- Drives the diaphragm of a small air pump in a battery-powered pipette controller.
- Datum: the centre of the crank journal.
- Journal: brass, greased, 5.9 mm across, 1.15 mm off the motor's axis, about 1750 rpm. A set screw hole in it begins 1.5 mm from the rod's middle plane on one side; the motor's plate is 2.5 mm away on the other.
- Diaphragm: silicone, underside 16 mm from the datum, centre hole 7.0 mm. Round the hole runs a bead 1.1 mm wide and 1.5 mm high, to be squeezed to 1.2 mm.
- Clamp plate above it: 9.4 mm across and 1.6 mm thick, held by a countersunk 2 x 8 mm screw for plastics.
- The diaphragm alone guides the upper end, so the rod rocks by about 4°.
- Load: 0.2 bar on 133 mm², both ways.
- Eight hours' running per charge, 10 to 35 °C. 20,000 a year.

The load is small: 0.02 N/mm² x 133 mm² = 2.7 N. What counts is quiet running on the journal, so the rod is acetal, which runs well on brass, and needs no separate bearing. It is moulded along its eye.

The eye is 6.1 mm across, 0.2 mm over the journal, with 1.65 mm of wall. It is 2.8 mm thick, which keeps it 0.1 mm clear of the set screw's hole, so the screw can be reached with the rod in place. The pressure in the eye is 2.7 N / (5.9 x 2.8 mm²) = 0.16 MPa.

At the top the rod spreads into a disc 9.4 mm across, which backs the diaphragm's inner bead. A spigot, 6.6 mm across and 1.2 mm high, stands in the diaphragm's hole. The clamp plate is screwed down on it, so its height sets the 20% squeeze, however hard the screw is tightened.

The screw cuts its thread in a 1.6 mm hole, 7.2 mm deep, with 1.2 mm of plastic round it in the neck.

The model, in CadQuery:

```python
"""Connecting rod."""

import cadquery as cq

EYE_R = 3.05
DIAPHRAGM_Z = 16
HOLE_R = 3.5
BEAD_SEAT = 1.2
DISC_R = 4.7
DECK_TOP = DIAPHRAGM_Z + BEAD_SEAT

rod = (
    cq.Workplane("YZ")
    .circle(EYE_R + 1.65)
    .extrude(1.4, both=True)
    .union(cq.Workplane("XY").box(2.8, 3.6, DIAPHRAGM_Z - 6, centered=(True, True, False)))
    .cut(cq.Workplane("YZ").circle(EYE_R).extrude(1.4, both=True))
)

# the clamp plate seats on the spigot
spigot = (
    cq.Workplane("XZ")
    .moveTo(0, DIAPHRAGM_Z - 8)
    .lineTo(1.4, DIAPHRAGM_Z - 8)
    .lineTo(2, DIAPHRAGM_Z - 7)
    .lineTo(2, DIAPHRAGM_Z - 2)
    .lineTo(DISC_R, DIAPHRAGM_Z - 1.2)
    .lineTo(DISC_R, DIAPHRAGM_Z - 0.2)
    .tangentArcPoint((-0.2, 0.2))
    .lineTo(HOLE_R - 0.2, DIAPHRAGM_Z)
    .lineTo(HOLE_R - 0.25, DECK_TOP)
    .lineTo(0, DECK_TOP)
    .close()
    .revolve(360, (0, 0), (0, 1))
)

bore = cq.Workplane("XY", origin=(0, 0, DECK_TOP)).circle(0.8).extrude(-7.2)

result = rod.union(spigot).cut(bore)
```
